Where a tether reaches the wrist of a haptic glove, thirteen polyurethane tubes, 3 mm outside and 2 mm inside, lie at 3.5 mm pitch in a comb 60 mm wide and 6 mm long. The comb's half-round grooves are 2.6 mm in diameter. The part to be designed closes over them and holds every tube against small pulls, the middle ones as well as the outer, without closing their bores; a separate rope takes the hard tugs. It is held by two 2.2 mm tapping screws, 53 mm apart, with heads 4.2 mm across. The yearly number is forty.

With screws only at the ends, the danger is a bar that bows and lets the middle tubes slip. So the bar is 7 mm high over its middle 47 mm and drops to 4 mm at the ends, where the screw heads sit. Over the 1.3 mm grooves that leaves 5.7 mm of material. A bar 4 mm high throughout would have 2.7 mm there and about a ninth of the stiffness. In PA12, at 1700 MPa, even the high bar is too soft: over the 53 mm between the screws, each newton with which every tube pushes back bows its middle by about 0.18 mm. To squeeze a tube by 0.4 mm takes 3 N or more. The tubes push less as the bar gives way, but at 3 N its middle would still settle about 0.26 mm up and leave its tubes only a third of their squeeze; stiffer tubes would lift it further. So I make it of aluminium 6082-T6, which at 70,000 MPa is about forty times as stiff: at 3 N a tube, the middle rises by about 0.01 mm.

Its thirteen grooves mirror the comb's, 2.6 mm in diameter. Screwed down, the two halves squeeze each tube by 0.4 mm; that grips it and narrows the 2 mm bore to about 1.3 mm, which stays open. The bar is 6 mm long, as the comb is, and 62 mm wide, with 2.4 mm holes for the screws. The back's edges are chamfered by 0.5 mm.

Printing in PA12 powder would form the row of grooves and the stepped back in one go, but the bar would bow as reckoned above. Milled from aluminium, it weighs 5.6 g, against about 2 g in PA12. I drill the grooves as 2.6 mm holes through a deeper blank, mill it down to their axes, and break their edges so that they don't cut the tubes: by 0.2 mm along the lips and by 0.3 mm at the mouths, which leaves 5.4 mm of each groove at its full grip.

The part in CadQuery (millimetres):

```python
"""Tube clamp, milled from aluminium 6082-T6: in PA12 it would bow and let the middle tubes slip."""

import cadquery as cq

CHANNELS, CHANNEL_PITCH = 13, 3.5
CHANNEL_YS = [(k - (CHANNELS - 1) / 2) * CHANNEL_PITCH for k in range(CHANNELS)]
SCREW_CLEAR = 2.4
TETHER_TUBE_D = 3
SQUEEZE = 0.4  # by which a comb or a clip is narrower than what it grips
COMB_L = 6
COMB_W = 60
COMB_SCREWS = (-26.5, 26.5)
CLAMP_T = 4
CLAMP_H = 7
CLAMP_BACK = 47
GROOVE_R = (TETHER_TUBE_D - SQUEEZE) / 2
LIP, MOUTH = 0.2, 0.3  # chamfers along the grooves and at their ends, so that the metal doesn't cut the tubes

clamp = (
    cq.Workplane("XY")
    .box(COMB_L, COMB_W + 2, CLAMP_T, centered=(True, True, False))
    .union(cq.Workplane("XY").box(COMB_L, CLAMP_BACK, CLAMP_H, centered=(True, True, False)))
    .faces(">Z")
    .edges()
    .chamfer(0.5)
)

grooves = (
    cq.Sketch()
    .push([(y, 0) for y in CHANNEL_YS])
    .circle(GROOVE_R)
    .polygon(
        [
            (-GROOVE_R - LIP, 0),
            (GROOVE_R + LIP, 0),
            (GROOVE_R - LIP, 2 * LIP),
            (LIP - GROOVE_R, 2 * LIP),
            (-GROOVE_R - LIP, 0),
        ]
    )
    .clean()
)
clamp = clamp.cut(cq.Workplane("YZ").placeSketch(grooves).extrude(COMB_L, both=True))

for way in (-1, 1):
    mouth = cq.Solid.makeCone(
        GROOVE_R + MOUTH,
        GROOVE_R - MOUTH,
        2 * MOUTH,
        pnt=cq.Vector(way * COMB_L / 2, 0, 0),
        dir=cq.Vector(-way, 0, 0),
    )
    clamp = clamp.cut(
        cq.Workplane("XY")
        .pushPoints([(0, y) for y in CHANNEL_YS])
        .eachpoint(lambda loc: mouth.moved(loc))
    )

clamp = (
    clamp.copyWorkplane(cq.Workplane("XY", origin=(0, 0, CLAMP_T)))
    .pushPoints([(0, y) for y in COMB_SCREWS])
    .hole(SCREW_CLEAR)
)

result = clamp
```
